Each of a robot vacuum's two mop pads hangs on an upright spindle that can slide up and down. Please design the metal core; it makes 600,000 a year.

Heights are from the floor with the pad down. A plastic sleeve is moulded round the core from 7 to 39 mm. It passes all the torque, and its round middle is 6.6 mm thick. The pad's plate carries a 6 x 3 mm magnet with its top at 6 mm, and this magnet alone must hold the plate to the spindle.

At the top the core slides in a ball bearing, 4 mm bore, from 67.6 to 71.6 mm. When the mop is raised, the bearing's upper face lifts the core and pad. It rises by 18.2 mm, under a ceiling at 91.8 mm.

A knock gives 30 N sideways at 3 mm height, and the guide above begins at 31 mm. The lower end is always wet.

A magnet must hold the plate, and the end is always wet. Ferritic stainless steel 430 answers both; the common 304 would hardly be attracted.

The shank is 3.98 mm thick, so it slides in the 4 mm bearing. A knock bends it with 30 N × 28 mm = 840 Nmm, which is 840/6.2 = 136 MPa, below the steel's yield of about 205 MPa even when soft.

The lower end is a head 6.6 mm wide and 1 mm thick. It covers the whole 6 mm magnet, matches the sleeve's round middle and keeps the sleeve from slipping off.

Near the top a groove of 3.2 mm starts at 71.6 mm, level with the bearing's upper face. An E-clip in it hangs the spindle on the bearing, yet lets it slide up when the floor rises. The end at 73.2 mm rises to 91.4 mm, which clears the ceiling by 0.4 mm.

The head is formed in one blow from wire and the groove is rolled, so no metal is cut away.

The model, in build123d:

```python
"""Mop spindle."""

import math
from functools import cache
from build123d import *

CLIP_GROOVE, CLIP_T = 3.2, 0.6  # DIN 6799
SPINDLE_Z = 6
SPINDLE_TOP = 73.2
JOURNAL_D = 4
SPLINE_D = 6.6
BEAM_Z = 66.8


def disc(d, *centres):
    return Sketch([Face(Wire.make_circle(d / 2, Plane((*c, 0)))) for c in centres or [(0, 0)]])


def outline(*steps):
    """A closed outline: a point is reached by a line, a pair of points by an arc through the first."""
    edges, here = [], steps[0]
    for step in (*steps[1:], steps[0]):
        curved = isinstance(step[0], tuple)
        there = step[1] if curved else step
        if math.dist(here, there) > 1e-6:
            edges.append(Edge.make_three_point_arc(here, *step) if curved else Edge.make_line(here, there))
        here = there
    return Face(Wire(edges))


def faces_of(sketch):
    return [f for s in sketch for f in faces_of(s)] if isinstance(sketch, (list, tuple)) else list(sketch.faces())


def prism(sketch, z0, z1, draft=0.0, on=Plane.XY):
    """The sketch drawn from z0 to z1 over the plane, narrowing on its way by the draft."""
    solids = []
    for face in faces_of(sketch):
        solid = Solid.extrude(Pos(Z=z0) * face, (0, 0, z1 - z0))
        if draft:
            walls = [f for f in solid.faces() if abs(f.normal_at().Z) < 0.5]
            solid = solid.draft(walls, Plane((0, 0, z0), z_dir=(0, 0, z1 - z0)), draft)
        solids.append(on.location * solid)
    return solids[0] if len(solids) == 1 else solids


def lathe(profile, centre=(0, 0), a0=0, a1=360):
    """A profile of radius and height, revolved about an upright axis."""
    return Pos(*centre) * Rot(Z=a0) * Solid.revolve(Plane.XZ.location * outline(*profile), a1 - a0, Axis.Z)


def pocket(sketch, z0, z1, draft=0.0, on=Plane.XY):
    add(prism(sketch, z0, z1, draft, on), mode=Mode.SUBTRACT)


SPINDLE_GROOVE, SPINDLE_HEAD = BEAM_Z + 0.8 + 4, SPINDLE_Z + 1


def spindle_profile():
    r, head = JOURNAL_D / 2 - 0.01, SPLINE_D / 2
    return [(0, SPINDLE_Z), (head - 0.3, SPINDLE_Z), (head, SPINDLE_Z + 0.3), (head, SPINDLE_HEAD), (r, SPINDLE_HEAD), (r, SPINDLE_TOP - 0.2), (r - 0.2, SPINDLE_TOP), (0, SPINDLE_TOP)]


@cache
def make_mop_spindle():
    with BuildPart() as spindle:
        add(lathe(spindle_profile()))
        pocket(disc(JOURNAL_D + 1) - disc(CLIP_GROOVE), SPINDLE_GROOVE, SPINDLE_GROOVE + CLIP_T + 0.05)
    return spindle.part


result = make_mop_spindle()
```
